In the gearbox of a robot vacuum's wheel, this double gear links the second gear to the output gear. Heights in mm from its lower end, pressure angle 20°:

- Turns on a fixed steel pin, 2 across.
- Driven by a nylon pinion: 13 teeth, module 0.6, shift +0.3, 15.6 away, teeth from 0 to 4.6.
- Drives a glass-filled nylon gear: 33 teeth, module 0.7, shift −0.3, 16.45 away, teeth from 4.8 to 11.8.
- Steps down 3:1 from the driving pinion, then 33:14 to the output.
- Lower stop: a boss 3.9 across round the pin, top at 1.25. Upper stop at 11.95.
- The second gear's wheel runs above height 4.6, over part of this gear; keep 0.8 clear.
- A bearing boss of radius 4 stands on the output axis, up to height 3.4.
- 0.28 N m peak, 193 rpm, greased. 400,000 a year.

Both mates are nylon, so this gear is acetal: the pair runs with less wear than like on like. It is moulded in one piece, so wheel and pinion can't slip on each other.

The ratios give 39 teeth at module 0.6 and 14 at module 0.7. The wheel is shifted by −0.3 and the pinion by +0.3, which thickens the small pinion's roots and keeps the centre distances. The wheel is 3.8 mm wide and ends 0.8 mm under its neighbour. The pinion fills the remaining 8 mm, so the output gear meets it over its full 7 mm. Peak force there is 280 / 4.9 = 57 N, or about 57 / (7 × 0.7 × 0.3) = 39 MPa at the root.

A recess 4.4 mm across and 1.4 mm deep takes in the lower boss. The gear has 0.15 mm of room at each stop, so 0.3 mm of end play in all. A ring groove thins the wheel to a 1.6 mm web, which avoids a thick, sinking section. The bore is 2.12 mm.

The part in CadQuery (millimetres):

```python
"""Third gear."""

import math
import cadquery as cq


def polar(centre, radius, angle):
    return centre[0] + radius * math.cos(math.radians(angle)), centre[1] + radius * math.sin(math.radians(angle))


DRAFT = 0.6
SLIP = 0.12  # play of a moulded hole on its pin, more than the 0.1 that it strays
MESHES = [(0.5, 12, 38), (0.5, 14, 36), (0.6, 13, 39), (0.7, 14, 33)]  # module, pinion's teeth, wheel's teeth
PRESSURE_ANGLE, SHIFT, THINNING = 20, 0.3, 0.05  # pinions are shifted out and wheels in; each tooth gives half the backlash
GEAR_Z = [(-8.2, -10.2, -14.3), (-11, -13.7, -18.3), (-18.3, -14.5, -6.5)]
GEAR_WEB, GEAR_RIM, GEAR_HUB = 1.6, 1.4, 3.3
GEAR_RECESS_D, GEAR_RECESS_Z = 4.4, -16.9  # room for the lid's pin bosses
PIN_D = 2


def rod(d, z0, z1):
    return cq.Workplane("XY", origin=(0, 0, z0)).circle(d / 2).extrude(z1 - z0)


def ring(radii, z0, z1):
    """A ring that narrows from z0 toward z1. It has the given radii at z0."""
    inset = abs(z1 - z0) * math.tan(math.radians(DRAFT))
    profile = [(radii[0], z0), (radii[1], z0), (radii[1] - inset, z1), (radii[0] + inset, z1)]
    return cq.Workplane("XZ").polyline(profile).close().revolve(360, (0, 0), (0, 1))


def teeth(module, count, shift, z0, z1):
    """An involute gear with full round roots; a tooth lies on +X."""
    pitch = module * count / 2
    base, tip, root = pitch * math.cos(math.radians(PRESSURE_ANGLE)), pitch + module * (1 + shift), pitch - module * (1.25 - shift)
    involute = lambda r: math.sqrt((r / base) ** 2 - 1) - math.acos(base / r)
    thick = module * (math.pi / 2 + 2 * shift * math.tan(math.radians(PRESSURE_ANGLE))) - THINNING
    start = max(base, root + 0.3 * module)
    flank = [(r, math.degrees(thick / (2 * pitch) + involute(pitch) - involute(r))) for r in (start + (tip - start) * f for f in (0, 0.15, 0.4, 0.7, 1))]
    step = 360 / count
    outline = cq.Workplane("XY", origin=(0, 0, z0)).moveTo(*polar((0, 0), start, -flank[0][1]))
    for k in range(count):
        at = lambda r, a: polar((0, 0), r, k * step + a)
        rising, falling = [at(r, -a) for r, a in flank], [at(r, a) for r, a in flank[::-1]]
        outline = (
            outline.spline(rising[1:], includeCurrent=True)
            .threePointArc(at(tip, 0), falling[0])
            .spline(falling[1:], includeCurrent=True)
            .threePointArc(at(root, step / 2), at(start, step - flank[0][1]))
        )
    return outline.close().extrude(z1 - z0)


def root_radius(module, count, shift):
    return module * (count / 2 - 1.25 + shift)


stage = 2

(module, _, count), (next_module, next_count, _) = MESHES[stage : stage + 2]
back, front, end = GEAR_Z[stage]
face, length = abs(front - back), abs(end - back)

result = (
    teeth(module, count, -SHIFT, 0, face)
    .cut(ring((GEAR_HUB, root_radius(module, count, -SHIFT) - GEAR_RIM), 0, face - GEAR_WEB))
    .union(teeth(next_module, next_count, SHIFT, face, length))
    .cut(rod(PIN_D + SLIP, 0, length))
    .cut(rod(GEAR_RECESS_D, 0, abs(GEAR_RECESS_Z - back)))
)
```
